A steel guide channel lies on the inner face of a ladder stile and takes the bending where two sections plug together. Your part ties it to the stile, one on each side of the channel, all alike.

Measure from the stile's lower end and centreline. The channel is 29 mm wide, 11 mm high and 207 mm long, starting at the lower end. The aluminium stile wall is 1.5 mm thick, and its face is 73 mm wide, with corners rounded by 2.5 mm. It has 5.1 mm holes for blind rivets 26.5 mm either side, 21, 96 and 171 mm up; rivet heads are 10.5 mm across. Two more 5 mm rivets, sunk in the channel's floor, hold it to the stile on the centreline, 21 and 171 mm up, and share the load.

The joint carries 480 Nm in the plane of the face, 830 at proof, which puts about 1.0 kN on the worst rivet in use. The guide bar also tries to spread the channel's flanges, so back them. Nothing may stand higher than the channel. Outdoors; 24,000 a year.

Two jobs, holding the channel down and backing its flange, call for an angle. The long leg is 20 mm and lies on the stile; the short leg stands 9 mm high against the channel. That leaves 2 mm of flange above it for a weld.

S355 steel, 2 mm thick, welds to the channel. The worst rivet bears on it at 1,000 / (5 × 2) = 100 MPa. At 24,000 a year it is pierced and blanked from strip, then bent, and zinc-plated after welding.

The rivet line falls 12 mm from the channel. With a 3 mm inside bend radius, the flat begins 5 mm out, so the rivet heads seat clear of the bend by nearly 2 mm. The angle is 192 mm long, 21 mm past the end holes. The holes are 5.2 mm, and the three are spaced evenly about the middle, so the same part turned round serves the other side.

The model, in CadQuery:

```python
"""Coupling plate. An angle; x = 0 lies against the channel, z = 0 on the stile, and y = 0 is the middle of its length, 96 mm up from the stile's lower end."""

import cadquery as cq

CHANNEL_W = 29
PLATE_W, PLATE_H, PLATE_T, PLATE_R, PLATE_BEND_R = 20, 9, 2, 3, 3  # an angle on each side, whose short leg backs the channel's flange
RIVET_ROWS, RIVET_FIRST, RIVET_PITCH, RIVET_SPAN = 3, 21, 75, 53
PLATE_L = 2 * RIVET_FIRST + (RIVET_ROWS - 1) * RIVET_PITCH
RIVET_D = 5
PUNCHED_PLAY = 0.2
RIVET_HEIGHTS = [RIVET_FIRST + n * RIVET_PITCH for n in range(RIVET_ROWS)]
PLATE_HOLES = [((RIVET_SPAN - CHANNEL_W) / 2, height - PLATE_L / 2) for height in RIVET_HEIGHTS]

BEND_OUTER_R = PLATE_BEND_R + PLATE_T

plate = (
    cq.Workplane("XZ")
    .moveTo(PLATE_W, 0)
    .lineTo(PLATE_W, PLATE_T)
    .lineTo(BEND_OUTER_R, PLATE_T)
    .tangentArcPoint((PLATE_T, BEND_OUTER_R), relative=False)
    .lineTo(PLATE_T, PLATE_H)
    .lineTo(0, PLATE_H)
    .lineTo(0, BEND_OUTER_R)
    .tangentArcPoint((BEND_OUTER_R, 0), relative=False)
    .close()
    .extrude(PLATE_L / 2, both=True)
    .edges("|Z and >X")
    .fillet(PLATE_R)
    .edges("|X and >Z")
    .fillet(PLATE_T)
    .copyWorkplane(cq.Workplane("XY", origin=(0, 0, PLATE_T)))
    .pushPoints(PLATE_HOLES)
    .hole(RIVET_D + PUNCHED_PLAY)
)

result = plate
```
